Four control surfaces on an unmanned aircraft are each driven by a servo in a shallow bay, open below. One common part closes the bay and carries the servo. Coordinates (x, y) are from its middle.

- Recess: 70.8 × 57.8 mm, 0.8 mm deep at the shallowest. The part may stand 0.5 mm proud.
- Threaded inserts, M2.5, on a rectangle of 58 × 43 mm.
- Servo: two M3 threads at (6, ±21.5), case flat on the inner face.
- Servo arm: 3 mm thick, about 7 mm wide, shaft at (-14, 9.5) and 5 mm inside the inner face. It points outward and swings up to 25° each way along y.
- Torque 1.1 N·m at the peak.
- Left and right bays are mirror images.
- Comes off often for repairs. Outdoors, white.
- 400 a year.

The recess allows 1.3 mm at most, and the servo's torque has to pass through that. I take 5052-H32 sheet, 1.21 mm thick, laser-cut to 70 × 57 mm with 4 mm corners.

The servo's screws are 43 mm apart, so 1.1 N·m pulls one of them with 26 N. They lie in line with the cover's own screws, which keeps the load path short. Between those, 58 mm apart, the bending is 26 × 35 × 23 / 58 = 361 N·mm. On a strip 14 mm wide less the 3.4 mm hole, that makes about 140 MPa, against a yield of 190.

The arm comes out through a slot of 22 × 6 mm. At 25° it sweeps about 13 mm where it crosses the sheet, and it has 1.5 mm on each side.

With plain holes and no bends or countersinks, the plate turns over to serve the mirrored bays. So all 400 are one part, tumbled and painted white.

The part in CadQuery (millimetres):

```python
"""Servo cover. Carries the servo, whose arm comes through the slot."""

import cadquery as cq

COVER_T = 1.21  # aluminium covers of the servo bays
SMALL_CLEAR = 2.9
M3_CLEAR = 3.4
SERVO_LUGS, SERVO_MID = 43, (20, -9.5)  # the middle of the case, from the arm's hub
SERVO_COVER = (70, 57)
SERVO_SCREWS = (58, 43)
SERVO_BAY_X = 14
HORN_T = 3
SERVO_HOLES = [(SERVO_MID[0] - SERVO_BAY_X, side * SERVO_LUGS / 2) for side in (-1, 1)]

cover = (
    cq.Workplane("XY")
    .box(*SERVO_COVER, COVER_T)
    .edges("|Z")
    .fillet(4)
    .faces(">Z")
    .workplane(origin=(0, 0, 0))
    .rarray(*SERVO_SCREWS, 2, 2)
    .hole(SMALL_CLEAR)
    .pushPoints(SERVO_HOLES)
    .hole(M3_CLEAR)
    .pushPoints([(-SERVO_BAY_X, -SERVO_MID[1])])
    .slot2D(22, HORN_T + 3, 90)
    .cutThruAll()
)

result = cover
```
